- Hill gear of a triple bicycle crank: 24 teeth for 1/2 x 3/32 inch chain.
- Datum: spindle axis; z = 0 is the front of the carrying web, positive outboard.
- Seat: the web's back, at z = -2.28, flat from radius 23 mm outward along four spokes at 45°, 135°, 225° and 315° from the arm.
- Fixing: four rivets, 6.5 mm holes at radius 29.5 mm, with tails 9 mm across on this part's back.
- Teeth centred at z = -9.1.
- The middle must stay open to radius 20 mm, for a tool that rolls the hub's lip after this ring is on.
- Load: 5,200 N of chain pull, the highest of the three rings, with 255 N m.
- Wet, gritty use; 300,000 a year at a low price.

The teeth sit well behind the seat, so the ring is a shallow cone: 5.7 mm deep over 7 mm of radius, about 39°, which one press stroke can draw. This replaces four spacers. It is blanked from 2.28 mm C45 strip, dished, pierced and painted. With the highest chain pull on the fewest teeth, it is hardened to about 45 HRC.

The centre is open to radius 32.5 mm, apart from four round lugs that reach in to 23.2 mm. They stay on the web's flat and leave the rolling tool its room. Each lug keeps 3 mm of steel inside its rivet hole, and the flat runs out to radius 34 mm, just enough for the 9 mm tail. Blends of 4 mm join the lugs to the ring.

Teeth are coined to 2.04 mm, and their tips bevelled to 0.8 mm to guide the links.

The model, in FreeCAD:

```python
"""Inner ring. 24 teeth, riveted to the back of the spokes."""

from math import atan2, cos, degrees, hypot, pi, radians, sin, tan

import FreeCAD as App
import Part
from FreeCAD import Vector

SPOKES = (45, 135, 225, 315)
CHAIN_PITCH, ROLLER_D = 12.7, 7.75
SEAT_R, FLANK_ANGLE = 4, 24  # roller seat to ISO 606
SEAT_FLAT, ROOT_RELIEF = 0.6, 0.15  # backlash between a gap's two seats; the relief keeps a working roller on the pitch circle
SHEET = 2.28
RING_STEP = 8  # between tooth planes
TOOTH_COIN, TIP_BEVEL = 7.4, 3  # over these lengths the teeth are coined thinner, and their tips bevelled
TOOTH_THICKNESS, TIP_THICKNESS = 2.04, 0.8
BEND_R = 3.5
INNER_TEETH, INNER_TIP_R, INNER_GAP_AT = 24, 51, 2.3
INNER_OPENING_R, INNER_CONE_R = 32.5, (35.3, 42.3)
INNER_LUG_AT, INNER_LUG_R, INNER_LUG_ROUND = 32.2, 9, 4
INNER_RIVET_R = 29.5
INNER_RIVET_D = 6.5

Z_AXIS = Vector(0, 0, 1)


def polar(r, angle):
    return r * cos(radians(angle)), r * sin(radians(angle))


def slope(angle):
    return tan(radians(angle))


def root_radius(teeth):
    return CHAIN_PITCH / sin(pi / teeth) / 2 - ROLLER_D / 2 - ROOT_RELIEF


def axis_distance(edge):
    center = edge.CenterOfMass
    return hypot(center.x, center.y)


def upright_edges(shape):
    return [e for e in shape.Edges if abs(e.tangentAt(e.FirstParameter).z) > 0.999]


def spoke_cylinders(at, radius):
    """One cylinder behind each spoke."""
    cylinder = Part.makeCylinder(radius, 15, Vector(at, 0, -15))
    return [cylinder.rotated(Vector(0, 0, 0), Z_AXIS, angle) for angle in SPOKES]


def toothed_disc(teeth, tip_r, gap_at):
    """A sprocket's outline: a star whose feet are rounded to roller seats and whose points are rounded to the tip circle."""
    root, foot = root_radius(teeth), SEAT_FLAT / 2 + SEAT_R * slope(45 - FLANK_ANGLE / 2)
    flank, half_tooth = radians(FLANK_ANGLE), radians(FLANK_ANGLE - 180 / teeth)
    point = (root - foot / tan(flank)) * sin(flank) / sin(half_tooth)
    foot_r, foot_angle = hypot(root, foot), degrees(atan2(foot, root))
    corners = [(foot_r, -foot_angle), (foot_r, foot_angle), (point, 180 / teeth)]
    star = [Vector(*polar(r, angle + gap_at + k * 360 / teeth), 0) for k in range(teeth) for r, angle in corners]
    disc = Part.Face(Part.makePolygon([*star, star[0]])).extrude(Vector(0, 0, -15))

    points = [e for e in upright_edges(disc) if axis_distance(e) > tip_r]
    disc = disc.makeFillet((point - tip_r) / (1 / sin(half_tooth) - 1), points)
    feet = [e for e in upright_edges(disc) if axis_distance(e) < root + 1]
    return disc.makeFillet(SEAT_R, feet)


def bend(before, corner, after, radius):
    """Start, middle and end of the arc that rounds a corner."""
    back, ahead = (before - corner).normalize(), (after - corner).normalize()
    half = back.getAngle(ahead) / 2
    setback = radius / tan(half)
    inward = (back + ahead).normalize()
    return corner + back * setback, corner + inward * (radius / sin(half) - radius), corner + ahead * setback


def dish(profile, tip_r):
    """A dished ring's sheet, from its front profile. The teeth are coined thinner, and their tips bevelled."""
    (top_r, top), (rim_r, rim) = profile
    start = tip_r - TOOTH_COIN
    thinning = (SHEET - TOOTH_THICKNESS) / 2
    past_tip = thinning + (TOOTH_THICKNESS - TIP_THICKNESS) / 2 * (TIP_BEVEL + 0.3) / TIP_BEVEL
    depths = [(start, 0), (start + 0.5, thinning), (tip_r - TIP_BEVEL, thinning), (tip_r + 0.3, past_tip)]

    # the back's bends lie further in, so that the sheet is equally thick on the cone
    shift = SHEET * tan(atan2(top - rim, rim_r - top_r) / 2)
    back = [(r - shift, z - SHEET) for r, z in profile]
    front_coin = [(r, rim - depth) for r, depth in depths]
    back_coin = [(r, rim - SHEET + depth) for r, depth in depths]
    points = [(0, top), *profile, *front_coin, *back_coin[::-1], *back[::-1], (0, top - SHEET)]

    bends = {
        profile[0]: BEND_R,
        profile[1]: BEND_R,
        back[0]: BEND_R - SHEET,
        back[1]: BEND_R + SHEET,
    }
    corners = [Vector(r, 0, z) for r, z in points]
    edges, last = [], corners[0]
    for i in range(1, len(points)):
        if points[i] in bends:
            first, middle, end = bend(corners[i - 1], corners[i], corners[i + 1], bends[points[i]])
            edges.append(Part.LineSegment(last, first).toShape())
            edges.append(Part.Arc(first, middle, end).toShape())
            last = end
        else:
            edges.append(Part.LineSegment(last, corners[i]).toShape())
            last = corners[i]
    edges.append(Part.LineSegment(last, corners[0]).toShape())
    return Part.Face(Part.Wire(edges)).revolve(Vector(0, 0, 0), Z_AXIS, 360)


def inner_form():
    """The inner ring's pressed face: a flange and a cone."""
    return dish([(INNER_CONE_R[0], -SHEET), (INNER_CONE_R[1], -RING_STEP)], INNER_TIP_R)


def inner_opening():
    """The open centre of the inner ring, with four rivet lugs behind the spokes."""
    opening = Part.makeCylinder(INNER_OPENING_R, 15, Vector(0, 0, -15))
    # the cylinder's seam is turned into a lug, which cuts it away
    opening = opening.rotated(Vector(0, 0, 0), Z_AXIS, SPOKES[0])
    opening = opening.cut(spoke_cylinders(INNER_LUG_AT, INNER_LUG_R))
    corners = [e for e in upright_edges(opening) if axis_distance(e) > INNER_LUG_AT]
    return opening.makeFillet(INNER_LUG_ROUND, corners)


rivet_holes = spoke_cylinders(INNER_RIVET_R, INNER_RIVET_D / 2)

result = (
    inner_form()
    .common(toothed_disc(INNER_TEETH, INNER_TIP_R, INNER_GAP_AT))
    .cut(inner_opening())
    .cut(rivet_holes)
    .removeSplitter()
)
Part.show(result)
```
